- Function: hold a 0.4 kg handheld controller on its dock by a lip on its back, about 33 mm above its lower edge, and let go when a finger presses upward from below.
- Datum: the dock's mounting face; distances run outward from it, heights from the underside of the dock's floor.
- Controller's lip: upright steel, 22 mm wide and 1 mm thick, outer face 31.8 mm out, top edge 1.2 mm up. It pulls straight outward, up to 15 N in a knock.
- The controller hangs from a hook 60 mm further up the dock's face, which leans 25 degrees, and swings about it: coming off, the lip climbs 0.47 mm for each millimetre outward.
- Dock floor: 2 mm thick, with a slot running out from the mounting face, 25.6 mm wide there and 22.6 mm at its outer end.
- A shelf 9.2 mm up closes the room over it.
- The controller is hung on and taken off many times a day, in rain and at -20 to +50 C.
- Needed: 2,000 a year.

A pivot, spring and pin could do this, but one sprung arm does it as a single moulding. The arm is 22 mm wide and 1.4 mm thick and runs about 26 mm from its root to a barb that drops 1.8 mm behind the lip.

To let go, the barb rises by more than those 1.8 mm: the lip climbs another 1 mm as it swings out under the barb, which makes 2.8 mm. The controller's back keeps the finger about 19 mm from the root. The strain there is 3 x 1.4 x 2.8 / (19 x (3 x 26 - 19)) = 1.0 %, where PC-ABS that is bent many times a day stands about 1.5 %, and at 2300 MPa the finger needs 6 x 2300 x 5.03 x 2.8 / (19² x 59) = 9 N. An arm 2 mm thick would be too stiff: it would need 27 N, and its strain would be at the limit. The barb's outer face stands only 17 degrees off upright, too steep for the lip to push it up, so the finger presses to hang the controller on as well. A knock pulls along the arm, square to the lip, so it does not lift the barb; 15 N over 31 mm² is 0.5 MPa.

The root must not rock. Wings widen it to 38 mm and lie on the floor at both sides of the slot, while a fin reaches up to just under the shelf. It is bonded there. The mould parts in the middle of the width, so the barb needs no side core.

CAD program (CadQuery, mm):

```python
"""Dock catch. A sprung arm under the dock: its barb holds the controller's lip, and a finger presses it up to let go.

Outward is -Y and up is +Z. The dock's mounting face is at y = -65.8; the drafted underside of its floor runs from z = -168.6 there to -168.3 at its outer end.
"""

import math
import cadquery as cq

DRAFT = 1
WALL = 2
GASKET_T = 0.8
HALF_DEPTH = 65
SLOPE, DOCK_AT = 25, (-90.5, -155.7)
DOCK_FOOT = -9
DOCK_BACK = -HALF_DEPTH - GASKET_T
DOCK_SHELF = -159.3
CATCH_WIDTH, CATCH_T, CATCH_V, CATCH_ROOT, CATCH_BARB = 22, 1.4, -12.4, -71.5, 1.8
CONTROLLER_BACK = 0.2


def outline(x, corners):
    """The wire across x of a polygon whose corners (y, z, radius) are rounded; the first corner is sharp."""
    sketch = cq.Workplane("YZ", origin=(x, 0, 0)).moveTo(*corners[0][:2])
    for before, corner, after in zip(corners, corners[1:], corners[2:] + corners[:1]):
        at, radius = cq.Vector(*corner[:2]), corner[2]
        if not radius:
            sketch = sketch.lineTo(at.x, at.y)
            continue
        back = (cq.Vector(*before[:2]) - at).normalized()
        on = (cq.Vector(*after[:2]) - at).normalized()
        half, inward = back.getAngle(on) / 2, (back + on).normalized()
        centre, reach = at + inward * (radius / math.sin(half)), radius / math.tan(half)
        start, middle, end = at + back * reach, centre - inward * radius, at + on * reach
        sketch = sketch.lineTo(start.x, start.y).threePointArc((middle.x, middle.y), (end.x, end.y))
    return sketch.close().val()


def inset(corners, by):
    """An anticlockwise polygon with its sides moved inward and its roundings kept concentric."""
    moved = []
    for k, corner in enumerate(corners):
        at = cq.Vector(*corner[:2])
        come = (at - cq.Vector(*corners[k - 1][:2])).normalized()
        go = (cq.Vector(*corners[(k + 1) % len(corners)][:2]) - at).normalized()
        turn = come.cross(go).z
        at = at + (go - come) * (by / turn)
        radius = corner[2] if len(corner) > 2 else 0
        if radius:
            radius -= math.copysign(1, turn) * by
        moved.append((at.x, at.y, radius))
    return moved


def polar(radius, angle):
    return radius * math.cos(math.radians(angle)), radius * math.sin(math.radians(angle))


def lean(depth, draft=DRAFT):
    return depth * math.tan(math.radians(draft))


def prism(x, corners, depth, draft):
    """An outline extruded along x, narrowing by the draft."""
    near = outline(x, inset(corners, 0))
    far = outline(x + depth, inset(corners, lean(depth, draft)))
    return cq.Workplane(obj=cq.Solid.makeLoft([near, far], True))


DOCK = cq.Plane(origin=(0, *DOCK_AT), xDir=(1, 0, 0), normal=(0, *polar(1, 180 - SLOPE)))


def on_dock(v, w):
    """The y and z of a point of the dock's slope."""
    point = DOCK.toWorldCoords((0, v, w))
    return point.y, point.z


DOCK_HEEL = on_dock(DOCK_FOOT, -10.5)


def over_heel(y, height=0):
    """The y and z of a point above the dock's drafted underside."""
    return y, DOCK_HEEL[1] - lean(abs(y - DOCK_HEEL[0])) + height


CATCH_REAR, CATCH_FIN = DOCK_BACK - 0.4, DOCK_SHELF - 0.15
LIP_V = -16.5
LIP_L = 3
LIP_R = 1
LIP_ROOT = (LIP_V + polar(LIP_R, SLOPE - 90)[0], CONTROLLER_BACK + LIP_R + polar(LIP_R, SLOPE - 90)[1])


def on_lip(run, off=0):
    """The v and w of a point so far up the lip's outer face, and so far off it."""
    cos, sin = polar(1, SLOPE)
    return LIP_ROOT[0] + run * cos - off * sin, LIP_ROOT[1] + run * sin + off * cos


BARB_ROOT, BARB_TIP = on_lip(LIP_L + 0.7, 0.2), on_lip(LIP_L - CATCH_BARB, 0.2)
CATCH = [
    over_heel(CATCH_REAR),
    over_heel(CATCH_REAR, 2 * WALL),
    over_heel(CATCH_ROOT + 2, 2 * WALL),
    (CATCH_ROOT + 2, CATCH_FIN),
    (CATCH_ROOT, CATCH_FIN),
    (*over_heel(CATCH_ROOT, CATCH_T), 1),
    (*on_dock(CATCH_V + CATCH_T, -3), 3),
    on_dock(CATCH_V + CATCH_T, 2),
    on_dock(CATCH_V + 1.2, 4.8),
    on_dock(CATCH_V + 0.1, 4.8),
    on_dock(*on_lip(LIP_L - CATCH_BARB, 1.2)),
    on_dock(*BARB_TIP),
    on_dock(*BARB_ROOT),
    on_dock(CATCH_V + 0.1, 0.5),
    (*on_dock(CATCH_V, -2.9), 2),
]
CATCH_WING = [
    over_heel(CATCH_ROOT + 0.5, WALL + 0.05),
    over_heel(CATCH_REAR - 0.5, WALL + 0.05),
    over_heel(CATCH_REAR - 0.5, 2 * WALL - 0.3),
    over_heel(CATCH_ROOT + 0.5, 2 * WALL - 0.3),
]

catch = (
    prism(0, inset(CATCH, -0.05), CATCH_WIDTH / 2, 0.5)
    .union(prism(10, CATCH_WING, 9, 0.5))
    .mirror("YZ", union=True)
)

result = catch
```
